A 55 kg drive hangs on two collars that are bolted to a cabinet's wall beforehand. Its back panel is only 1.5 mm thick, so a reinforcement is needed on the panel's inner face, where the collars carry it.

With x from the middle and z up from the case's lower edge:

- Collars: x ±200, z 536. Neck 16 mm across and 4.8 long between wall and head; head 26 across. The drive is offered up 22 mm high, then lowered.
- Panel: M6 studs at x ±55 and ±165, z 532; flat out to x ±226. It has its own keyholes: 36 mm eyes at x ±200, z 514, each with a 16.5 mm slot above it that rests on the neck.
- Room: fins end below at z 485, and the fan shelf begins at z 566. Warm air rises past, in a duct 135 mm deep.

The weight lies in front of the wall, so the top also pulls away from it. Pumps shake the cabinet at 10 to 55 Hz. Plan for 2,000 a year.

Each collar takes half the weight, 55 × 9.81 / 2 = 270 N, and its head must also keep the drive from tipping forward. The second load bends the sheet round the head, so stiffness decides the thickness.

The neck is 4.8 mm long and the panel uses 1.5 of it. A 3 mm plate fits with 0.3 mm of play. Being twice as thick as the panel, it is eight times as stiff in bending. On the neck the two together see 270 / (16 × 4.5) = 3.75 N/mm².

The plate has a 36 mm eye for each head, with 5 mm to spare all round. A 16.5 mm slot above each eye settles on the neck after the 22 mm drop. Its top edge is folded 20 mm into the duct, which stiffens the plate between the collars and leaves most of the air's way free. Four 6.6 mm holes fit the studs.

Galvanised steel, laser-cut and bent, needs no paint here.

CAD program (OpenSCAD, mm):

```openscad
// Upper bracket, drawn lying flat: X runs across from the drive's middle, Y is the height z
// above the case's lower edge, and Z runs from the panel's inner face into the duct.

$fn = 96;

CLEAR_M6 = 6.6;
BRACKET_T = 3;
WALL_X = 200;
WALL_HIGH_Z = 536;
HANGER_NECK = 16;
HANGER_EYE = 36;
HANGER_SLOT = 16.5;
HANGER_DROP = 22;
UPPER_BRACKET_Z = [486, 565.5];
BRACKET_X = 225;
BRACKET_LEG = 20;
BRACKET_LIP_X = 176;
UPPER_STUDS = [for (x = [-165, -55, 55, 165]) [x, 532]];

eps = 0.01;

function arc(centre, r, from, to, steps = 24) =
    [for (k = [0 : steps])
        let (a = from + (to - from) * k / steps)
        centre + r * [cos(a), sin(a)]];

// A rectangle between limits.
module panel(x0, x1, y0, y1) {
    translate([x0, y0]) square([x1 - x0, y1 - y0]);
}

module holes(points, d) {
    for (p = points) translate(p) circle(d = d);
}

// Slots between the centres of their ends.
module upright_slots(xs, low, high, wide) {
    for (x = xs)
        hull() holes([[x, low], [x, high]], wide);
}

// A flange folded up from the +Y side of a plate lying on Z = 0, its outside at `at`,
// with a square bend of inside radius t.
module flange(at, limits, height, t) {
    bend = [at - 2 * t, 2 * t];
    translate([limits[0], 0, 0])
        rotate([90, 0, 90])
            linear_extrude(limits[1] - limits[0])
                polygon(concat(
                    [[at - 2.5 * t, 0]],
                    arc(bend, 2 * t, -90, 0),
                    [[at, height], [at - t, height]],
                    arc(bend, t, 0, -90),
                    [[at - 2.5 * t, t]]
                ));
}

// The eyes that pass over the collars, and the slots that rest on their necks.
module keyholes() {
    holes([for (x = [-WALL_X, WALL_X]) [x, WALL_HIGH_Z - HANGER_DROP]], HANGER_EYE);
    upright_slots([-WALL_X, WALL_X], WALL_HIGH_Z - HANGER_DROP,
                  WALL_HIGH_Z - (HANGER_SLOT - HANGER_NECK) / 2, HANGER_SLOT);
}

module bracket() {
    difference() {
        union() {
            linear_extrude(BRACKET_T)
                panel(-BRACKET_X, BRACKET_X, UPPER_BRACKET_Z[0], UPPER_BRACKET_Z[1] - 2 * BRACKET_T);
            flange(UPPER_BRACKET_Z[1], [-BRACKET_LIP_X, BRACKET_LIP_X], BRACKET_LEG, BRACKET_T);
        }
        translate([0, 0, -eps])
            linear_extrude(BRACKET_T + 2 * eps) {
                holes(UPPER_STUDS, CLEAR_M6);
                keyholes();
            }
    }
}

bracket();
```
